A benchtop mask aligner has two upright columns. A lamp house swings about one and a microscope arm about the other, both by hand. Each swivel needs two bearings, and one design should serve all four places.

- Shaft: ground, hard-chromed steel, 37.96 mm in diameter.
- Housings: 44 mm bores, in a cast iron pedestal for the lamp and in the microscope's aluminium arm and its steel foot ring.
- Room: in the arm, a radial clamp hole leaves each bearing 44.5 mm of bore length.
- Load: up to 640 N radially on one bearing, from the overhanging lamp house and a careless push on its lever. Separate thrust bearings carry the weight.
- Motion: slow swings of 80° for the lamp and 204° for the arm, several times an hour.
- Running clearance once fitted: about 0.04 mm, so that the swing has little shake.
- Clean laboratory, greased once a year.
- 120 a year.

The load is modest and the motion slow, so a plain bush is enough. On 38 x 39 mm of bore, 640 N gives 640/1482 = 0.43 MPa. Bronze CuSn12 runs well on chromed steel with a yearly greasing, and the bush is a simple turned ring.

It is 40 mm long, which uses most of the 44.5 mm available and still clears the clamp hole. The wall is 3 mm.

The outside is turned to 44.08 mm, a press fit of 0.08 mm in the 44 mm bore, so no screw or pin is needed. Pressing closes the bore by an expected 0.06 mm. It is therefore turned to 38.06 mm and ends at 38.00 mm, 0.04 mm over the shaft. Turned straight to 38.00 mm, it would close to 37.94 mm and grip the shaft.

Tapers 1.5 mm long at both outer ends start the bush squarely in its housing, from either end. Small chamfers in the bore let the shaft enter.

CAD program (CadQuery, mm):

```python
"""Column bush."""

import cadquery as cq

BUSH_PRESS = 0.08
BUSH_CLOSE = 0.06  # a pressed bush's bore closes by this much, so it is turned that much over
COLUMN_D = 38
COLUMN_BUSH_D = 44
COLUMN_BUSH_L = 40


def turned(*points):
    """Turned piece, from the diameters and heights of its half section."""
    return (
        cq.Workplane("XZ")
        .polyline([(d / 2, z) for d, z in points])
        .close()
        .revolve(360, (0, 0, 0), (0, 1, 0))
    )


d, bore = COLUMN_BUSH_D + BUSH_PRESS, COLUMN_D + BUSH_CLOSE

result = turned(
    (bore + 1, 0),
    (d - 1, 0),
    (d, 1.5),
    (d, COLUMN_BUSH_L - 1.5),
    (d - 1, COLUMN_BUSH_L),
    (bore + 1, COLUMN_BUSH_L),
    (bore, COLUMN_BUSH_L - 0.5),
    (bore, 0.5),
)
```
